In a pool-cleaning robot, water arrives from behind and must turn upward into an axial impeller. One piece is to enclose that turn and guide the impeller's flow.

Datum: the pump's axis at the top face of the motor box; x right, y rearward, z up.

- Impeller: 71 mm across, with a 35 mm hub, blades between z = 22 and 33.
- Inlet: a grid in a wall at y = 54; meet that wall closely.
- Outlet: a manifold stands on top at z = 51, with a 72 mm opening. Two 3.5 mm screws hold it at (±55, -8).
- Fixing: four bosses, 19 mm high, at (±42, ±36), for 3.5 mm screws from above.
- Clips 22 mm wide and 2.3 mm high stand on the front edge at x = -38 and 18.
- Room: x within ±60.9, y from -51.
- Suction inside: up to 7 kPa.
- Pool water to 35 °C; 30,000 a year.

The water needs a box with one open side and a round tube inside. Moulding both in one piece keeps the tube true to the four fixing bosses. PP-GF30 is stiff enough: with 7 kPa on a side wall 48.5 mm high and 2.5 mm thick, held only at the roof, the stress is 3 x 0.007 x 48.5² / 2.5² = 8 MPa. With a modulus of 4,000 MPa, for warm water and a lasting load, the wall's foot bends inward by 1.5 x 0.007 x 48.5⁴ / (4,000 x 2.5³) = 0.9 mm, and touches nothing there.

The tube hangs from the roof and ends 19 mm above the motor box. The gap round its lip is about 4,500 mm², well over the area that the impeller leaves open. Its bore flares at the lip and is about 73 mm beside the blades, which leaves 1.1 to 1.2 mm round them.

Four wells sink the screws to the bosses, so their heads lie below the manifold. Two blind bosses under the roof take the manifold's screws. The front wall is notched over the clips. Everything draws along the pump's axis, so the mould needs no slides.

The model, in build123d:

```python
"""Throat. The impeller's tube hangs in a housing that stands on the motor box's cover, and is open to the grid in the wall behind it.
The brief's datum lies at (0, -96, 141) here; the axes point the same way."""

from math import atan2, cos, radians, tan
from build123d import *

WALL = 2.5
DRAFT = 0.6  # housing, tube and bosses
WALL_DRAFT = 1
PLAY = 0.25  # to each side of a clip
FAR = 600  # reach of a cutter that goes right through
BOSS_S, PILOT_S, CLEAR_S = 7, 2.8, 3.9  # for 3.5 mm thread-forming screws
BULKHEAD_Y = -42
PUMP_Y = -96
BOX_LEFT = -114
BOX_RIGHT = 94
BOX_HALF = 43
BOX_TOP = 138
BOX_RIM = 8
CLIPS_X = [-92, -38, 18, 72]
CLIP_HALF = 11
CLIP_T = 2.3
RIM_DEPTH = 8
COVER_TOP = BOX_TOP + 3
THROAT_D, THROAT_Z, THROAT_LEGS, THROAT_HALF = 73, (160, 192), (42, 36), 60
HOOD_SCREWS = [(55, -104), (110, -103)]


def both(points):
    return [(side * x, y) for x, y in points for side in (1, -1)]


def four(centre, dx, dy):
    return [(centre[0] + i * dx, centre[1] + j * dy) for i in (1, -1) for j in (1, -1)]


def oblong(x0, x1, y0, y1, r=0):
    return [(x0, y0, r), (x1, y0, r), (x1, y1, r), (x0, y1, r)]


def contour(points, inset=0):
    """A polygon of (x, y, corner radius), moved inward by inset."""
    corners = [Vector(p[0], p[1]) for p in points]
    turn = 1 if sum(a.cross(b).Z for a, b in zip(corners, corners[1:] + corners[:1])) > 0 else -1
    pieces = []
    for k, (corner, point) in enumerate(zip(corners, points)):
        a, b = (corner - corners[k - 1]).normalized(), (corners[(k + 1) % len(corners)] - corner).normalized()
        bend = atan2(a.cross(b).Z, a.dot(b))
        corner += Vector(0, 0, turn).cross(a + b) * (inset / (1 + a.dot(b)))
        if len(point) > 2 and point[2]:
            r = max(point[2] - inset * turn * (1 if bend > 0 else -1), 0.3)
            reach = r * tan(abs(bend) / 2)
            pieces.append([corner - a * reach, corner + (b - a).normalized() * (r / cos(bend / 2) - r), corner + b * reach])
        else:
            pieces.append([corner])
    edges = []
    for k, (piece, following) in enumerate(zip(pieces, pieces[1:] + pieces[:1])):
        assert (following[0] - piece[-1]).dot(corners[(k + 1) % len(corners)] - corners[k]) > 0, f"no room for the radius at {points[k]}"
        if len(piece) == 3:
            edges.append(Edge.make_three_point_arc(*piece))
        edges.append(Edge.make_line(piece[-1], following[0]))
    return Wire(edges)


def prism(points, z0, z1, draft=0, inset=0, at=Plane.XY):
    """An outline raised from z0 to z1, narrowing by the draft angle on the way."""
    foot = at * Pos(0, 0, z0) * contour(points, inset)
    if not draft:
        return Solid.extrude(Face(foot), at.z_dir * (z1 - z0))
    return Solid.make_loft([foot, at * Pos(0, 0, z1) * contour(points, inset + abs(z1 - z0) * tan(radians(draft)))], ruled=True)


def post(centre, d, z0, z1, draft=DRAFT, at=Plane.XY):
    """A round boss or core pin, d across at z0, narrowing toward z1."""
    base = Plane(at.from_local_coords((*centre, z0)), at.x_dir, at.z_dir * (1 if z1 > z0 else -1))
    if not draft:
        return Solid.make_cylinder(d / 2, abs(z1 - z0), base)
    return Solid.make_cone(d / 2, d / 2 - abs(z1 - z0) * tan(radians(draft)), abs(z1 - z0), base)


def bore(centre, d, z0, z1, at=Plane.XY):
    return post(centre, d, z0, z1, 0, at)


def block(x0, x1, y0, y1, z0, z1):
    return prism(oblong(x0, x1, y0, y1), z0, z1)


def pilot(centre, d, z0, z1, at=Plane.XY):
    """The cored hole for a thread-forming screw that enters at z0."""
    return post(centre, d + 0.08, z0, z1, 0.55, at)


def cut(*solids):
    add(list(solids), mode=Mode.SUBTRACT)


def turned(profile, angle=360):
    """An (r, z) profile revolved about z."""
    return Solid.revolve(Face(Plane.XZ * contour(profile)), angle, Axis.Z)


PUMP_AT = (0, PUMP_Y)
CLIP_PLACES = [Plane((x, PUMP_Y + side * (BOX_HALF + BOX_RIM), BOX_TOP), (0, -side, 0), (-side, 0, 0)) for x in CLIPS_X for side in (1, -1)]
CLIP_PLACES += [Plane((x, PUMP_Y, BOX_TOP), (-side, 0, 0), (0, side, 0)) for x, side in ((BOX_RIGHT + BOX_RIM, 1), (BOX_LEFT - BOX_RIM, -1))]


def clip_room():
    return [place * block(-4, 8.8, -RIM_DEPTH - 4, COVER_TOP - BOX_TOP + CLIP_T + 0.3, -CLIP_HALF - PLAY, CLIP_HALF + PLAY) for place in CLIP_PLACES]


def throat_housing(inset=0):
    plan = oblong(-THROAT_HALF, THROAT_HALF, PUMP_Y - BOX_HALF - BOX_RIM + 1, 0, 6)
    return prism(plan, COVER_TOP - inset, THROAT_Z[1] - inset, DRAFT, inset)


def throat_wells(inset=0):
    return [post(at, 12.4 - 2 * inset, THROAT_Z[1], THROAT_Z[0] + inset * 1.25, WALL_DRAFT) for at in four(PUMP_AT, *THROAT_LEGS)]


foot, top = THROAT_Z
r = THROAT_D / 2
with BuildPart() as throat:
    add(throat_housing())
    cut(throat_housing(WALL), block(-FAR, FAR, BULKHEAD_Y - 0.3, FAR, 0, FAR), *clip_room())
    add([post(PUMP_AT, 2 * (r + WALL), top - 1, foot), *throat_wells()])
    cut(turned([(0, foot), (r + 1.2, foot), (r + 0.2, foot + 2), (r - 0.1, top), (0, top)]).translate(PUMP_AT))
    cut(*throat_wells(2), *(bore(at, CLEAR_S, foot - 1, top) for at in four(PUMP_AT, *THROAT_LEGS)))
    for at in both(HOOD_SCREWS[:1]):
        add(post(at, BOSS_S + 0.4, top, top - 12))
        cut(pilot(at, PILOT_S, top, top - 10))

result = throat.part
```
